- Job: hold one corner of a removable body panel at a fixed distance from a helicopter's side plate.
- Datum: the outer face of the 3 mm side plate, at the centre of a 5.5 mm hole. An M5 × 12 screw comes through it from inside.
- A 2.2 mm hole in the plate, 5.2 mm from the first, is free for a locating pin.
- Panel: 2 mm plastic. Its inner face lies 110.35 mm from the datum, measured square to the plate, and leans 3.7°. It comes nearest on the side of the pin hole.
- The panel has a 9 mm hole. An M5 screw in a 6.4 mm sleeve passes through it, square to the panel.
- Load: six supports share a 3 kg panel at 2.5 g, about 12 N each.
- Outdoors, with engine vibration.
- 60 a year.

The lean of the panel decides this part. A square-ended post would touch the plastic on one edge and bend it as the screw tightens, so the outer end is sawn at 3.7°.

It is 15 mm round 6061 bar, 110.23 mm long on its axis, which leaves 0.12 mm to the panel. The diameter follows from the 9 mm panel hole: 3 mm of post is left all round to back the sheet. At 12 N strength is no issue.

Both ends are tapped M5, 10 mm deep. The outer thread stands square to the sloping face, so that the screw head seats flat.

A sloping end must not turn. A 2 mm hole, 5.5 mm deep and 5.2 mm off centre, takes a pin that fixes the angle in the side plate. It sits on the short side of the post, between the thread and the rim. Sawing and drilling in a jig need no special tool.

The part in build123d (millimetres):

```python
"""Shoulder standoff."""

import math
from bisect import bisect
from build123d import *

SKIN = 2.0
DRAFT, PAST = 3, 2  # the forms run this far past the middle
HULL = [(-870, 146, 480, 590, 545, 6, 6), (-770, 163, 440, 630, 550, 7, 6), (-630, 178, 330, 700, 555, 7, 6), (-480, 192, 285, 766, 560, 6, 5), (-330, 202, 275, 799, 565, 4.2, 4.6),
        (-130, 206, 270, 822, 570, 3.5, 4.4), (80, 205, 270, 824, 575, 3.4, 4.4), (280, 195, 280, 806, 578, 3.3, 4.6), (460, 172, 305, 775, 580, 3.2, 5), (645, 133, 405, 740, 580, 3, 4)]
SHELL_SCREWS = {"nose": (-703, 108), "shoulder": (-343, 67), "front": (-347, 88), "belly": (-20, 123), "rear": (290, 119), "tail": (520, 66)}  # x, and the angle round the section
FRAME_HALF, PLATE = 85, 3
STANDOFF = 15
STANDOFF_PIN = (2, 5.2, 5.5)
SEAT_PLAY = 0.12  # between the skin and what it is screwed to
UP, DOWN = (Align.CENTER, Align.CENTER, Align.MIN), (Align.CENTER, Align.CENTER, Align.MAX)
CUT = Mode.SUBTRACT


def sin(degrees):
    return math.sin(math.radians(degrees))


def cos(degrees):
    return math.cos(math.radians(degrees))


def tan(degrees):
    return math.tan(math.radians(degrees))


def row_at(rows, x):
    """The sizes at x, on curves that pass through the rows and never overshoot them."""
    k = min(max(bisect([r[0] for r in rows], x) - 1, 0), len(rows) - 2)
    rates = [[(v - u) / (b[0] - a[0]) for u, v in zip(a, b)] for a, b in zip(rows, rows[1:])]
    slopes = [rates[0], *([2 * p * q / (p + q) if p * q > 0 else 0 for p, q in zip(a, b)] for a, b in zip(rates, rates[1:])), rates[-1]]
    h = rows[k + 1][0] - rows[k][0]
    t = (x - rows[k][0]) / h
    return [(1 + 2 * t) * (1 - t) ** 2 * a + t * (1 - t) ** 2 * h * p + t * t * (3 - 2 * t) * b + t * t * (t - 1) * h * q for a, b, p, q in zip(rows[k], rows[k + 1], slopes[k], slopes[k + 1])]


def skin_point(rows, x, angle, lean=0):
    """A point of the left skin: angle runs from 0 at the top seam to 180 at the bottom one."""
    _, half, bottom, top, mid, above, below = row_at(rows, x)
    high, n = (top - mid, above) if angle < 90 else (mid - bottom, below)
    r = (abs(sin(angle)) ** n + abs(cos(angle)) ** n) ** (-1 / n)
    rise = r * cos(angle) * (high - half * r * sin(angle) * tan(DRAFT))
    return Vector(x, PAST - r * sin(angle) * (half + PAST - rise * tan(lean)), mid + rise)


def skin_normal(rows, x, angle, lean=0):
    down = skin_point(rows, x, angle + 0.1, lean) - skin_point(rows, x, angle - 0.1, lean)
    return down.cross(skin_point(rows, x + 1, angle, lean) - skin_point(rows, x - 1, angle, lean)).normalized()


COARSE = {3: 0.5, 4: 0.7, 5: 0.8, 6: 1, 8: 1.25, 10: 1.5, 12: 1.75}


def holes(places, diameter, depth):
    """Holes down the Z axis of each place, in the open part."""
    with Locations(*places):
        Cylinder(diameter / 2, depth, align=DOWN, mode=CUT)


def tapped(places, size, depth):
    """Blind tapped holes, drilled two pitches deeper than the thread."""
    holes(places, size, depth)
    holes(places, round(size - COARSE[size] + 0.001, 1), depth + 2 * COARSE[size])


def spot(place, x=0, y=0, z=0):
    """A point of a place, in the aircraft's frame."""
    return (place * Pos(x, y, z)).position


def way_of(place, way=(0, 0, 1)):
    return spot(place, *way) - spot(place)


def shell_seat(name):
    """Where a shell screw's head lies on the left skin; Z points outward."""
    x, angle = SHELL_SCREWS[name]
    return Plane(skin_point(HULL, x, angle), z_dir=skin_normal(HULL, x, angle)).location


def standoff_end(name):
    """The slanted end of a standoff: its length, its slope, and the turn about Y that lays it on the shell."""
    seat = shell_seat(name)
    out = way_of(seat)
    return round(-spot(seat, z=-SKIN).Y - FRAME_HALF - PLATE - SEAT_PLAY, 2), math.degrees(math.acos(-out.Y)), math.degrees(math.atan2(out.Z, out.X))


STANDOFF_PIN_HOLE = Pos(STANDOFF_PIN[1], 0, 0) * Rot(180, 0, 0)
name = "shoulder"

length, slope, _ = standoff_end(name)
end = Pos(0, 0, length) * Rot(0, slope, 0)
with BuildPart() as part:
    Cylinder(STANDOFF / 2, length + 5, align=UP)
    split(bisect_by=Plane(end), keep=Keep.BOTTOM)
    tapped([Rot(180, 0, 0), end], 5, 10)
    holes([STANDOFF_PIN_HOLE], STANDOFF_PIN[0], STANDOFF_PIN[2])

result = part.part
```
